Rotating shell of a drone's outrunner motor, which carries the propeller beneath it. Datum: the motor's mounting face, z up, so all heights are negative.

- Shaft: 8.005 mm, ending at z = -30, with a bearing's inner ring ending at z = -22. An M4 screw in the shaft's end, with a 12 mm washer, pulls this part against that ring.
- Fixed parts inside: coils down to z = -25, between 26 and 34 mm from the axis; a bearing tower 21 mm across, ending at z = -22.
- Magnet ring: 77 mm outside, from z = -9.5 to -23.5.
- Fixed skirt above: 80 mm across, ending at z = -8.
- Propeller hub at z = -29: 14 mm centring hole, two M4 screws 22 mm apart, and two 9 mm screw-like heads, 44 mm apart, standing 1.2 mm proud.
- Four motor screws on a 30 mm circle, above the bell, must be reached with the motor assembled.
- 78 N of thrust, 3 N m peak, 4,600 rpm. Coils inside need air.
- Outdoors; 8,000 a year.

Magnets and propeller both fix to this part, so the torque passes straight through it and the shaft carries none. At 3 N m the two M4 screws see 3 / 0.022 = 136 N each across them, and they get 5 mm of thread in a thick centre boss.

At 8,000 a year I die-cast it in A380 and turn the faces that must run true: the shaft bore, the magnet seat, the hub face and its spigot. The bore is 7.98 mm, a press fit on the shaft.

The outside matches the skirt at 80 mm and starts at z = -9, a 1 mm running gap. With no overlap it doesn't keep rain out; what gets in drains through the holes in the floor. The wall round the magnet ring is 1.5 mm at the rim and, as the outside tapers to leave the die, 1.2 mm at the ring's lower end; the ring's own steel helps carry the spin. The floor is 2.5 mm thick.

Six 12 mm holes let air through. Four slots, 7 x 13.4 mm, line up with the motor's screws, so once the propeller is off, whose hub covers them, the whole motor comes off without dismantling. Two round holes clear the hub's heads.

The model, in build123d:

```python
"""Bell."""

import math
from functools import cache
from typing import NamedTuple
from build123d import *

DRAFT = 1
THREAD_PITCH = {2: 0.4, 2.5: 0.45, 3: 0.5, 4: 0.7, 5: 0.8}
MOTOR_D = 80
BELL_TOP = 9
BELL_FLOOR = 26.5
BELL_BOSS = 24
MOTOR_HIGH = 29
MAGNET_RING = (77, 9.5, 14)  # outside, top, height
BEARING = (8, 16, 5)  # 688
JOURNAL = BEARING[0] + 0.005
BELL_PRESS = 0.025
BEARING_Z = (6, 22)  # their lower faces
SHAFT_HEAD, SPIGOT = (10.4, 1.5), (14, 1.8)
MOTOR_CIRCLE = 30
DRIVER_SLOT = (7, 13.4, 41)  # in the bell, for the motor screws and their driver: width, length, angle of the first
PIVOT = 22
HUB_SCREW = 11
PIVOT_HEAD = (9, 1.2)


def sin(degrees):
    return math.sin(math.radians(degrees))


def cos(degrees):
    return math.cos(math.radians(degrees))


def tan(degrees):
    return math.tan(math.radians(degrees))


def circle(count, diameter, first=0):
    return [(diameter / 2 * cos(first + 360 * k / count), diameter / 2 * sin(first + 360 * k / count)) for k in range(count)]


def outline(plane, corners):
    """A face through corners (x, y) or (x, y, radius)."""
    points, ends = [Vector(c[0], c[1]) for c in corners], []
    for k, corner in enumerate(corners):
        here, radius = points[k], corner[2] if len(corner) > 2 else 0
        back, on = (points[k - 1] - here).normalized(), (points[(k + 1) % len(points)] - here).normalized()
        half = back.get_angle(on) / 2
        ends.append((here + back * radius / tan(half), here + (back + on).normalized() * (radius / sin(half) - radius), here + on * radius / tan(half)) if radius else (here,))
    edges = []
    for k, end in enumerate(ends):
        if len(end) == 3:
            edges.append(Edge.make_three_point_arc(*end))
        edges.append(Edge.make_line(end[-1], ends[(k + 1) % len(ends)][0]))
    return plane.location * Face(Wire(edges))


def inset(corners, by):
    """The corners of an anticlockwise outline, moved in."""
    points, moved = [Vector(c[0], c[1]) for c in corners], []
    for k, corner in enumerate(corners):
        before, after = (points[k] - points[k - 1]).normalized(), (points[(k + 1) % len(points)] - points[k]).normalized()
        new = points[k] + Vector(0, 0, 1).cross(before + after) * (by / (1 + before.dot(after)))
        radius = corner[2] if len(corner) > 2 else 0
        moved.append((new.X, new.Y, radius and max(radius - math.copysign(1, before.cross(after).Z) * by, 0.4)))
    return moved


def oblong(x0, x1, y0, y1, radius=0):
    return [(x0, y0, radius), (x1, y0, radius), (x1, y1, radius), (x0, y1, radius)]


def centred(width, height, radius=0, x=0, y=0):
    return oblong(x - width / 2, x + width / 2, y - height / 2, y + height / 2, radius)


def tapered(plane, corners, height, draft=DRAFT):
    """A prism that narrows by the draft as it leaves the plane."""
    ends = (outline(plane, corners), outline(plane.offset(height), inset(corners, abs(height) * tan(draft))))
    return Solid.make_loft([face.outer_wire() for face in ends], ruled=True)


def peg(place, diameter, height, draft=DRAFT):
    """A round boss or core pin that narrows by the draft as it leaves the place."""
    plane = Plane(place if height > 0 else place * Rot(180, 0, 0))
    if not draft:
        return Solid.make_cylinder(diameter / 2, abs(height), plane)
    return Solid.make_cone(diameter / 2, diameter / 2 - abs(height) * tan(draft), abs(height), plane)


def turned(profile, place=Location()):
    """The solid of a profile of (radius, z) about the place's z."""
    return place * Solid.revolve(outline(Plane.XZ, profile), 360, Axis.Z)


class Bore(NamedTuple):
    """A hole that is drilled after forming; it runs down the place's -z."""

    place: Location
    d: float
    depth: float
    finish: str = "drill"  # or "ream", "blind ream", "tap", "blind tap", or "seat", which ends in the drill's point


def bored(hole):
    radius, depth = hole.d / 2, hole.depth
    if hole.finish == "seat":
        return turned([(0, 0), (radius, 0), (radius, -depth), (0, -depth - radius / tan(59))], hole.place)
    if "blind" not in hole.finish:
        return peg(hole.place, hole.d, -depth, 0)
    if hole.finish == "blind ream":
        core, depth, floor = radius - 0.1, depth + 1.5, depth + 2
    else:
        core, floor = radius - THREAD_PITCH[hole.d] / 2, depth + 3 * THREAD_PITCH[hole.d]
    return turned([(0, 0), (radius, 0), (radius, -depth), (core, -depth), (core, -floor), (0, -floor - core / tan(59))], hole.place)


def hub_screws():
    return [(0, HUB_SCREW), (0, -HUB_SCREW)]


def pivots():
    return [(PIVOT, 0), (-PIVOT, 0)]


def bell_bores():
    return [Bore(Pos(x, y, -MOTOR_HIGH - 1) * Rot(180, 0, 0), 4, MOTOR_HIGH - BELL_BOSS + 2, "tap") for x, y in hub_screws()]


@cache
def make_bell(stock=0):
    rim, seat, ledge, bore = MOTOR_D / 2, MAGNET_RING[0] / 2 + 0.02, MAGNET_RING[1] + MAGNET_RING[2], (JOURNAL - BELL_PRESS) / 2
    lean, spigot = 0.3 * bool(stock), SPIGOT[0] / 2 - 0.05
    nose = SHAFT_HEAD[0] / 2
    profile = [(nose + 0.15, -BELL_BOSS), (nose, -BEARING_Z[1] + stock), (bore - stock, -BEARING_Z[1] + stock), (bore - stock - lean / 2, -MOTOR_HIGH - SPIGOT[1]), (spigot + stock, -MOTOR_HIGH - SPIGOT[1]), (spigot + stock + lean / 3, -MOTOR_HIGH - stock),
               (rim - 2.3 - stock, -MOTOR_HIGH - stock), (rim - 0.3, -MOTOR_HIGH + 2), (rim, -BELL_TOP), (seat - stock, -BELL_TOP), (seat - stock - lean, -ledge + stock), (seat - 1.2, -ledge + stock),
               (seat - 1.5, -BELL_FLOOR), (HUB_SCREW + 4.2, -BELL_FLOOR), (HUB_SCREW + 4, -BELL_BOSS)]
    with BuildPart() as bell:
        revolve(outline(Plane.XZ, profile), Axis.Z)
        add([peg(Pos(x, y, -BELL_FLOOR + 0.1), PIVOT_HEAD[0] + 0.6, -4, 2) for x, y in pivots()], mode=Mode.SUBTRACT)  # for the heads of the blade pivots
        add([peg(Pos(x, y, -BELL_FLOOR + 0.1), 12, -4, 2) for x, y in circle(6, 58, 30)], mode=Mode.SUBTRACT)  # cooling holes
        width, length, angle = DRIVER_SLOT
        add([tapered(Plane(Rot(0, 0, angle + turn) * Pos(MOTOR_CIRCLE / 2, 0, 0.1 - BELL_BOSS)), centred(width, length, width / 2 - 0.1), -6, 2) for turn in range(0, 360, 90)], mode=Mode.SUBTRACT)
        if not stock:
            add([bored(hole) for hole in bell_bores()], mode=Mode.SUBTRACT)
    return bell.part


result = make_bell()
```
